An outdoor light is switched through its wall by one finger. Design the piece between the finger and the switch. Heights are from the top of the circuit board.

- Switch: body 6 × 6 mm, plunger top at 4.3 mm, stroke 0.25 mm, force 1.6 N.
- Housing: a round hole, 14.6 mm across at its inner end and narrowing 1° outward, centred on the switch. Its inner end is a flat seat at 4.4 mm, 19 mm across. The outer face is at about 8.6 mm.
- The board is screwed down towards the seat and is flat for 9.5 mm round the switch's centre.
- Rain and splashes must not pass the hole (IP44).
- It must return by itself, rattle-free, and be found by touch in the dark.
- Finger force 2 to 5 N, travel under 1 mm.
- Sunlight, -10 to 40 °C.
- 100,000 a year.

Button, spring and seal can be one piece if it is elastic, so I choose silicone, which also stands sun and frost. It is compression-moulded and parted at the foot of the skirt.

The skirt is 19 mm across and 5.3 mm high when free. The board presses it into the 4.4 mm space, a squeeze of 17%, and this seals the hole and holds the button without a fastener.

The cap is 14 mm across, so it moves freely in the hole, and stands about 1.8 mm proud. Its top is 1 mm thick round a central pip and flexes under the finger. The pip ends 0.3 mm above the plunger, so the squeezed button does not hold the switch down. Total travel is 0.3 + 0.25 = 0.55 mm. The force is to be tested, since the web adds to the switch's 1.6 N. A dot 0.3 mm high marks the centre by touch.

The part in FreeCAD (millimetres):

```python
"""Button. Silicone boot: its skirt is squeezed between housing and board, and its top flexes to bring the pip onto the switch."""

from math import radians, tan

import FreeCAD as App
import Part
from FreeCAD import Vector

BUTTON_R = 7
BUTTON_TOP = 17
DOT_R = 3
DOT_H = 0.3
SKIRT_R = 9.5
BUTTON_SEAT = 11
BOARD_Z = 5
BOARD_T = 1.6
SWITCH_H = 4.3
BUTTON_GAP = 0.3
SKIRT_SQUEEZE = 0.9


def rise(run, angle):
    return run * tan(radians(angle))


def turned(*outline):
    """A solid about z through points (radius, z)."""
    points = [Vector(r, 0, z) for r, z in outline]
    face = Part.Face(Part.makePolygon(points + points[:1]))
    return face.revolve(Vector(0, 0, 0), Vector(0, 0, 1), 360)


def post(radius, start, end, draft):
    """A round post along z that narrows from start to end."""
    height = end - start
    return Part.makeCone(radius, radius - rise(height, draft), height, Vector(0, 0, start))


top, shoulder, inner = BUTTON_TOP - BOARD_Z - BOARD_T, BUTTON_SEAT - BOARD_Z - BOARD_T, BUTTON_R - 1.3
foot, pip = -SKIRT_SQUEEZE, SWITCH_H + BUTTON_GAP

button = turned(
    (0, top), (BUTTON_R, top), (BUTTON_R, shoulder), (SKIRT_R, shoulder), (SKIRT_R, foot), (SKIRT_R - 2, foot),
    (SKIRT_R - 2, shoulder - 1.5), (inner, shoulder - 1), (inner, top - 1), (DOT_R, top - 1), (2.5, pip), (0, pip))
rim = [e for e in button.Edges if isinstance(e.Curve, Part.Circle) and abs(e.Curve.Center.z - top) < 1e-6]
button = button.makeFillet(0.8, rim)
button = button.fuse(post(DOT_R, top, top + DOT_H, 30)).removeSplitter()

result = button
Part.show(result)
```
